A tow cart's steering unit needs a removable top cover. Take the front face of the cross wall ahead of it as datum and measure backwards; sideways, measure from the centre line. The cross wall is 4 mm thick and carries the front edge. Ledges, flat from ±190 to the side walls' inner faces at ±241, carry the sides, level with the walls' top edges, whose outer faces are at ±245. The ledges have M4 threads at ±214, 180 back, and slots beside the walls, 12 wide and 53 long, centred 162.5 back. The neighbouring cover ends 332 back. Over the 50 ahead of it, the space between the ledges' webs, whose inner faces are at ±182, is free down to 10 below the seat. Keep the space behind the cross wall free within 80 of the centre line, for a lamp's screws and lead. Each side edge takes 446 N, and a foot may bring 800 N. The top may stand 3 mm above its seat. Yearly need: 250, for indoor use.

The deck load goes straight down into walls and ledges, so a flat S235 sheet of 3 mm will do, 488 × 330 mm once bent, with a 2 mm seam at the back. Its laser-cut blank is about 512 × 341 mm over the flat tabs.

Four tabs, 22 mm deep, are bent down to locate it. The side pair is 45 mm long and drops through the ledge slots, 1.5 mm inside the walls. The front pair stands 1.5 mm behind the cross wall, between 125 and 175 mm from the centre line, so it misses the lamp's screws. Two countersunk M4 holes hold the cover, and each has a 4 mm hole 23 mm ahead of it and another 23 mm behind.

The back edge is the weak spot, because it is unsupported over 380 mm between the ledges. A foot there gives 76 N m. If 200 mm of plain sheet shared it, that would be about 250 MPa, some 8% past yield, and the edge might take a set. So an S235 flat bar of 40 × 6 mm, 350 mm long, is stitch-welded under the sheet midway between the ledges and 3 mm in from the back edge. Bar and sheet together are 9 mm deep, and 76 000 / (40 × 9² / 6) is 141 MPa; the edge then sags less than 2 mm, and the bar stays clear of what lies 10 mm below the seat.

The model, in CadQuery:

```python
"""Front cover. x points right from the centre line, y forward from the cart's rear face, z up from the seat.
The front face of the cross wall, the brief's datum, is at y = 1335."""

import cadquery as cq

WIDTH = 490
COVER_T = 3
FRAME_T = 4
HALF = WIDTH / 2
INNER = HALF - FRAME_T
FRAME_GAP = 1.5  # between a loose panel and the welded frame
SEAM = 2
COVER_W = WIDTH - 2
BATTERY_COVER_Y = (621, 1003)
RAIL_SCREW_X = 214
FRONT_SCREW_Y = 1155
SIDE_TAB_Y = (1150, 1195)
FRONT_TAB_X = (125, 175)
TAB_DEPTH = 22
SPARE_HOLE_D, SPARE_HOLE_PITCH = 4, 46  # one on each side of a cover screw
BACK_BAR, BACK_BAR_IN = (350, 40, 6), 3  # flat bar under the back edge, and its distance from this edge
STEP_WALL_Y = 1335


def folded_tab(plane, face, length):
    """A tab bent down from the cover; its outer face is at the given distance along the plane's x."""
    t = COVER_T
    return (
        plane.moveTo(face, t - TAB_DEPTH)
        .lineTo(face, -t)
        .tangentArcPoint((face - 2 * t, t), relative=False)
        .lineTo(face - 4 * t, t)
        .lineTo(face - 4 * t, 0)
        .lineTo(face - 2 * t, 0)
        .tangentArcPoint((face - t, -t), relative=False)
        .lineTo(face - t, t - TAB_DEPTH)
        .close()
        .extrude(length)
    )


(x0, x1), front_tab, t = FRONT_TAB_X, STEP_WALL_Y - FRAME_T - FRAME_GAP, COVER_T
(y0, y1), side_tab = SIDE_TAB_Y, INNER - FRAME_GAP
back_y = BATTERY_COVER_Y[1] + SEAM

cover = (
    cq.Workplane("XY", origin=(0, back_y, 0))
    .box(COVER_W, STEP_WALL_Y - back_y, t, centered=(True, False, False))
    .edges("|Z")
    .fillet(3)
)

# Two tabs on the sides locate the cover between the walls, and two are at the front
side_notch = (
    cq.Workplane("XY", origin=(side_tab - 3 * t, y0 - t, 0))
    .box(HALF - side_tab + 3 * t, y1 - y0 + 2 * t, t, centered=False)
    .edges("|Z and <X")
    .fillet(1)
)
front_notch = (
    cq.Workplane("XY", origin=(x0 - t, front_tab - 3 * t, 0))
    .box(x1 - x0 + 2 * t, STEP_WALL_Y - front_tab + 4 * t, t, centered=False)
    .edges("|Z and <Y")
    .fillet(1)
)
side = folded_tab(cq.Workplane("XZ", origin=(0, y1, 0)), side_tab, y1 - y0)
front = folded_tab(cq.Workplane("YZ", origin=(x0, 0, 0)), front_tab, x1 - x0)

for notch in (side_notch, front_notch):
    cover = cover.cut(notch).cut(notch.mirror("YZ"))
for tab in (side, front):
    cover = cover.union(tab).union(tab.mirror("YZ"))

# Holes for ISO 10642 screws, M4
cover = (
    cover.copyWorkplane(cq.Workplane("XY", origin=(0, FRONT_SCREW_Y, t)))
    .pushPoints([(-RAIL_SCREW_X, 0), (RAIL_SCREW_X, 0)])
    .cskHole(4 + 1, 2 * 1.12 * 4, 90)
    .copyWorkplane(cq.Workplane("XY", origin=(0, FRONT_SCREW_Y, t)))
    .rarray(2 * RAIL_SCREW_X, SPARE_HOLE_PITCH, 2, 2)
    .hole(SPARE_HOLE_D)
)

# The bar is stitch-welded to the sheet, and stiffens it between the ledges
bar_l, bar_w, bar_t = BACK_BAR
bar = cq.Workplane("XY", origin=(0, back_y + BACK_BAR_IN, -bar_t)).box(
    bar_l, bar_w, bar_t, centered=(True, False, False)
)

result = cover.union(bar)
```
